This body holds six wire clamps and receives a plug from above. Heights are from its lower rim, depths from its front face.

- Poles: 5.08 mm apart.
- Clamps, loaded from below: cage 4.0 x 4.4, at depth 6.6, with a 2.6 wide apron forward to depth 3, rising to 14.1 without turning. Screw head 3.95, top at 16.3, kept captive; 3.5 mm blade from above.
- Bars: 2.4 wide. Upright link at depth 10.8 to 11.8, height 2.6 to 9.3. Pin at depth 16, tip at 14.3, root barbs 1.8 wide. Front tang at depth 3 to 4, height 10.3 to 11.9, barbs 2.4 wide.
- Wires: 24 to 12 AWG, from the front, at height 5.5 to 8.3.
- Plug, one way only: 30.48 long, depth 14 to 19, nosed 0.8 mm in front at each pole; its latches need a notch at each pole in the rear wall, 2.4 wide at the top, 1.3 at the root and 1.4 deep; 50 N either way.
- Knurled M2.5 bushes: 3.6 x 5, at ±17.78, depth 16, top at 14.9.
- Base plate: 30.2 x 18.7 x 2, with six catches up to 2.1 wide front and rear, undersides at 1.05, and five grooves in its top between the poles, 0.95 wide and 1.1 deep, for the feet of the partitions.
- 320 V, V-0, -40 to 105 °C; 100,000 a year.

Live parts, a V-0 rating and walls that must spring over catches point to flame-retardant PA6, injection moulded. The clamps load from below, so their rooms open downwards with 0.5° draft and the tool draws upright. Side cores form the wire entries and the catch windows.

Each screw well ends in a 3.65 mm lip, which passes the blade and stops the 3.95 mm head. The entries narrow from 3.8 x 7.1 mm to 2.65 x 2.8 mm, to lead the wire into the cage. Partitions start at 0.75 mm and thicken upwards with the draft, and the cage pockets between them keep the cages from turning.

The plug's shroud has a scallop 0.9 mm deep for each nose, so a reversed plug meets the lands between them. The skirt round the base is 0.7 mm thick, with a 1 mm relief behind its front and rear walls, so it can bend over the catches. The bushes are moulded in, and the flanges are hollowed from below to avoid thick nylon.

The model, in FreeCAD:

```python
"""Housing."""

import math

import FreeCAD as App
import Part
from FreeCAD import Vector

POLES, PITCH = 6, 5.08
POLE_X = [(n - (POLES - 1) / 2) * PITCH for n in range(POLES)]
DRAFT = 0.5
EDGE_R = 0.35
SOFT_R = 0.15
LENGTH, DEPTH, HEIGHT = 41.5, 20.3, 18
ROW_LENGTH, ROW_FRONT, ROW_BACK = 31.8, 3.8, 9.8
LEDGE_Y, LEDGE_Z = 1.1, 12.7
FLANGE_Y, FLANGE_Z = 12, 14.9
SCREW_Y, PIN_Y = 6.6, 16
WELL_D, WELL_DEPTH = 3.9, 0.4
LIP_D, LIP_Z = 3.65, 17.5  # the lip passes a 0.6 x 3.5 blade (ISO 2380-1), but not the screw's head
MOUTH_W, MOUTH_Z, MOUTH_TOP, MOUTH_DEPTH = 3.8, 4.6, 11.7, 0.6
THROAT_Y, WIRE_W, WIRE_WAY, WIRE_Z = 2.3, 2.65, 2.8, 5.5  # passes the gauge A3 of IEC 60999-1
WINDOW_W, WINDOW_H, WINDOW_Z = 2.5, 0.9, 1
SHROUD_LENGTH, SHROUD_BACK, SCALLOP_Y, SCALLOP_DEPTH, SCALLOP_LAND = 30.9, 19.3, 13.8, 0.9, 0.7
NOTCH_TOP, NOTCH_ROOT, NOTCH_DEPTH = 2.4, 1.3, 1.4
INSERT_X = (POLES + 1) * PITCH / 2
FLOOR_Z, FLOOR_T, FUNNEL = 6.5, 1.3, 0.3  # shroud floor, and the lead-in of its pin holes
SKIRT, RELIEF_W, RELIEF_Z = 0.7, 1, 3.8  # skirt that springs over the base's barbs
PARTITION, FIN_Z = 0.75, 1  # 0.8 and more between the cages; it runs on down into a groove of the base
POCKET_FRONT, POCKET_L, POCKET_Z = 2.8, 4.8, 14.4  # cage pockets
SLOT_W, SLOT_PLAY, SLOT_TOP, HEAD_BORE = 3, 0.2, 13.8, 4.1  # room for bar and screw head
CORE_W, CORE_L, CORE_X, CORE_Z = 3.2, 6, 18.1, 8.6  # flange coring
THREAD = 2.5
INSERT_D, KNURLS, KNURL_DEPTH = 3.6, 24, 0.08
INSERT_L, RING_D, RING_Z, RING_W, PILOT_L = 5, 3.2, 2, 1, 0.8  # ring groove against pull-out, and pilot end
BAR_T = 1
BAR_R = 1
LINK_Y = 11.3
SPUR = 0.25
SPUR_GRIP = 0.2
ROOT_W = 1.3
TANG_W = 1.9
TONGUE_Z, SHOULDER_Z = WIRE_Z + WIRE_WAY, FLOOR_Z - FLOOR_T
TANG_Y, TANG_Z = POCKET_FRONT + SLOT_PLAY, TONGUE_Z + BAR_T + BAR_R
PLAY = 0.1
PLATE_T = 2
GATE_Y = 15


def poles(shape):
    """Copies of a shape, one at each pole."""
    return [shape.translated(Vector(x, 0, 0)) for x in POLE_X]


def flanges(shape, z=FLANGE_Z):
    """Copies of a shape, one in each flange."""
    return [shape.translated(Vector(x, PIN_Y, z)) for x in (-INSERT_X, INSERT_X)]


def drafted_box(width, start, end, low, top, taper=DRAFT):
    """Block from y = start to end with its full size at z = low, narrowing towards z = top."""
    inset = abs(top - low) * math.tan(math.radians(taper))
    a, b = (0, inset) if top > low else (inset, 0)
    wedge = Part.makeWedge(-width / 2 + a, min(low, top), -end + a, -end + b, -width / 2 + b,
                           width / 2 - a, max(low, top), -start - a, -start - b, width / 2 - b)
    return wedge.rotated(Vector(0, 0, 0), Vector(1, 0, 0), 90)


def partition_feet():
    """The lower ends of the partitions."""
    foot = drafted_box(PARTITION, SKIRT + RELIEF_W, DEPTH - SKIRT - RELIEF_W, PLATE_T, FIN_Z)
    return [foot.translated(Vector(x + PITCH / 2, 0, 0)) for x in POLE_X[:-1]]


def housing_pockets():
    """The rooms in the housing that are open from below."""
    inside, bar_back, seat = ROW_LENGTH - 2 * SKIRT, PIN_Y + BAR_T / 2 + 2 * SLOT_PLAY, ROOT_W + 2 * (SPUR - SPUR_GRIP)
    # Recess for the base and its gate mark, and reliefs that let the skirt spring
    recess = [drafted_box(width, start, end, 0, top) for width, start, end, top in (
        (inside, SKIRT, DEPTH - SKIRT, PLATE_T),
        (inside + 1, GATE_Y - 1.5, GATE_Y + 1.5, PLATE_T),
        (inside, SKIRT, SKIRT + RELIEF_W, RELIEF_Z),
        (inside, DEPTH - SKIRT - RELIEF_W, DEPTH - SKIRT, SHOULDER_Z))]
    pockets = recess[0].multiFuse(recess[1:]).removeSplitter()
    pockets = pockets.cut(partition_feet()).removeSplitter()
    # Each pole: cage pocket, way of the apron, seat of the tang, rooms for link and bar
    for width, start, end, low, top in (
            (PITCH - PARTITION, SCREW_Y - POCKET_L / 2, SCREW_Y + POCKET_L / 2, PLATE_T, POCKET_Z),
            (SLOT_W, POCKET_FRONT, SCREW_Y, PLATE_T, TANG_Z),
            (TANG_W + 2 * (SPUR - SPUR_GRIP), TANG_Y - PLAY, SCREW_Y, TANG_Z, SLOT_TOP),
            (SLOT_W, SCREW_Y, LINK_Y + BAR_T / 2 + SLOT_PLAY, PLATE_T, SLOT_TOP),
            (SLOT_W, SCREW_Y, bar_back, PLATE_T, SHOULDER_Z)):
        pockets = pockets.multiFuse(poles(drafted_box(width, start, end, low, top))).removeSplitter()
    # Bore for the screw's head, and hole for the pin with its lead-in
    bore_h = LIP_Z - POCKET_Z
    bore = Part.makeCone(HEAD_BORE / 2, HEAD_BORE / 2 - bore_h * math.tan(math.radians(DRAFT)), bore_h,
                         Vector(0, SCREW_Y, POCKET_Z))
    pin_hole = Part.makeBox(seat, BAR_T, FLOOR_T, Vector(-seat / 2, PIN_Y - BAR_T / 2, SHOULDER_Z))
    lead_in = drafted_box(seat + 2 * FUNNEL, PIN_Y - BAR_T / 2 - FUNNEL, PIN_Y + BAR_T / 2 + FUNNEL,
                          SHOULDER_Z, SHOULDER_Z + FUNNEL, taper=45)
    for room in (bore, pin_hole, lead_in):
        pockets = pockets.multiFuse(poles(room)).removeSplitter()
    # Hollows under the flanges, and room for the tips of the plug's screws
    core = drafted_box(CORE_W, PIN_Y - CORE_L / 2, PIN_Y + CORE_L / 2, 0, CORE_Z)
    cores = [core.translated(Vector(x, 0, 0)) for x in (-CORE_X, CORE_X)]
    tips = flanges(Part.makeCylinder(THREAD / 2 + PLAY, FLANGE_Z - INSERT_L - CORE_Z), CORE_Z)
    return pockets.multiFuse(cores + tips).removeSplitter()


def wire_entries():
    """Six funnels, each from its mouth to the open cage."""
    sections = []
    for y, width, low, high in ((0, MOUTH_W, MOUTH_Z, MOUTH_TOP),
                                (MOUTH_DEPTH, MOUTH_W - 0.1, MOUTH_Z + 0.05, MOUTH_TOP - 0.05),
                                (THROAT_Y, WIRE_W + 0.1, WIRE_Z - 0.05, TONGUE_Z + 0.05),
                                (TANG_Y, WIRE_W, WIRE_Z, TONGUE_Z)):
        sections.append(Part.makePolygon([Vector(-width / 2, y, low), Vector(width / 2, y, low),
                                          Vector(width / 2, y, high), Vector(-width / 2, y, high),
                                          Vector(-width / 2, y, low)]))
    return poles(Part.makeLoft(sections, True, True))


def latch_windows(y):
    return poles(Part.makeBox(WINDOW_W, 3 * SKIRT, WINDOW_H, Vector(-WINDOW_W / 2, y - 1.5 * SKIRT, WINDOW_Z)))


def make_bush():
    """Knurled bush, its top face at z = 0."""
    profile = [(0, -INSERT_L), (RING_D / 2, -INSERT_L), (RING_D / 2, PILOT_L - INSERT_L),
               (INSERT_D / 2, PILOT_L - INSERT_L), (INSERT_D / 2, -RING_Z - RING_W), (RING_D / 2, -RING_Z - RING_W),
               (RING_D / 2, -RING_Z), (INSERT_D / 2, -RING_Z), (INSERT_D / 2, 0), (0, 0), (0, -INSERT_L)]
    wire = Part.makePolygon([Vector(x, 0, z) for x, z in profile])
    bush = Part.Face(wire).revolve(Vector(0, 0, 0), Vector(0, 0, 1), 360)
    r, d = INSERT_D / 2, KNURL_DEPTH
    square = Part.makePolygon([Vector(r + d, 0, 0), Vector(r, d, 0), Vector(r - d, 0, 0), Vector(r, -d, 0),
                               Vector(r + d, 0, 0)])
    knurl = Part.Face(square).extrude(Vector(0, 0, PILOT_L - INSERT_L))
    return bush.cut([knurl.rotated(Vector(0, 0, 0), Vector(0, 0, 1), n * 360 / KNURLS) for n in range(KNURLS)])


def is_inner(edge):
    """Whether an edge lies in an inside corner of the housing's outer form."""
    c = edge.CenterOfMass
    return (math.hypot(c.y - LEDGE_Y, c.z - LEDGE_Z) < 0.1
            or math.hypot(c.y - ROW_BACK, c.z - FLANGE_Z) < 0.1
            or (abs(abs(c.x) - ROW_LENGTH / 2) < 0.1 and abs(c.y - FLANGE_Y) < 0.1))


# Clamp row and flanged shroud
housing = drafted_box(ROW_LENGTH, 0, DEPTH, 0, HEIGHT)
housing = housing.fuse(drafted_box(LENGTH, FLANGE_Y, DEPTH, 0, HEIGHT)).removeSplitter()
# Ledge, sloping shoulder and the step down to the shroud
side = [(0, 0), (DEPTH, 0), (DEPTH, FLANGE_Z), (ROW_BACK, FLANGE_Z), (ROW_BACK - 0.05, HEIGHT),
        (ROW_FRONT, HEIGHT), (LEDGE_Y, LEDGE_Z), (0, LEDGE_Z), (0, 0)]
side_face = Part.Face(Part.makePolygon([Vector(-LENGTH, y, z) for y, z in side]))
housing = housing.common(side_face.extrude(Vector(2 * LENGTH, 0, 0))).removeSplitter()
outer = [e for e in housing.Edges if e.CenterOfMass.z > 0.1 and not is_inner(e)]
housing = housing.makeFillet(EDGE_R, outer)

# Shroud, with a scallop for each nose of the plug
housing = housing.cut(drafted_box(SHROUD_LENGTH, SCALLOP_Y, SHROUD_BACK, FLANGE_Z, FLOOR_Z)).removeSplitter()
radius = (PITCH - SCALLOP_LAND) ** 2 / (8 * SCALLOP_DEPTH) + SCALLOP_DEPTH / 2
shroud_h = FLANGE_Z - FLOOR_Z
scallop = Part.makeCone(radius - shroud_h * math.tan(math.radians(DRAFT)), radius, shroud_h,
                        Vector(0, SCALLOP_Y - SCALLOP_DEPTH + radius, FLOOR_Z))
scallop = scallop.common(Part.makeBox(4 * radius, 5, HEIGHT, Vector(-2 * radius, SCALLOP_Y + 0.2 - 5, 0)))
housing = housing.cut(poles(scallop)).removeSplitter()

# Notches for the plug's latches, with rounded roots and crests
root_z = FLANGE_Z - NOTCH_DEPTH
notch_wire = Part.makePolygon([Vector(-NOTCH_ROOT / 2, DEPTH, root_z), Vector(NOTCH_ROOT / 2, DEPTH, root_z),
                               Vector(NOTCH_TOP / 2, DEPTH, FLANGE_Z), Vector(-NOTCH_TOP / 2, DEPTH, FLANGE_Z),
                               Vector(-NOTCH_ROOT / 2, DEPTH, root_z)])
notch = Part.Face(notch_wire).extrude(Vector(0, PIN_Y - DEPTH, 0))
roots = [e for e in notch.Edges if e.BoundBox.YLength > 1 and abs(e.CenterOfMass.z - root_z) < 0.01]
notch = notch.makeFillet(EDGE_R, roots)
housing = housing.cut(poles(notch)).removeSplitter()
crests = [e for e in housing.Edges
          if abs(e.CenterOfMass.z - FLANGE_Z) < 0.001 and e.CenterOfMass.y > SHROUD_BACK + 0.01
          and abs(e.CenterOfMass.x) < SHROUD_LENGTH / 2 and e.BoundBox.XLength < 0.01]
housing = housing.makeFillet(SOFT_R, crests)

# Screw wells; the lip keeps the screw captive
well = Part.makeCone(LIP_D / 2, WELL_D / 2, WELL_DEPTH, Vector(0, SCREW_Y, HEIGHT - WELL_DEPTH))
lip = Part.makeCylinder(LIP_D / 2, HEIGHT - LIP_Z, Vector(0, SCREW_Y, LIP_Z))
housing = housing.cut(poles(well)).removeSplitter()
housing = housing.cut(poles(lip)).removeSplitter()
rims = [e for e in housing.Edges
        if abs(e.CenterOfMass.z - HEIGHT) < 0.001 and abs(e.Length - math.pi * WELL_D) < 0.01]
housing = housing.makeFillet(SOFT_R, rims)

# The nylon flows round the inserts, into their knurls and ring grooves
housing = housing.cut(flanges(make_bush())).removeSplitter()
for room in ([housing_pockets()], wire_entries(), latch_windows(0), latch_windows(DEPTH)):  # rear windows
    housing = housing.cut(room).removeSplitter()

result = housing
Part.show(result)
```
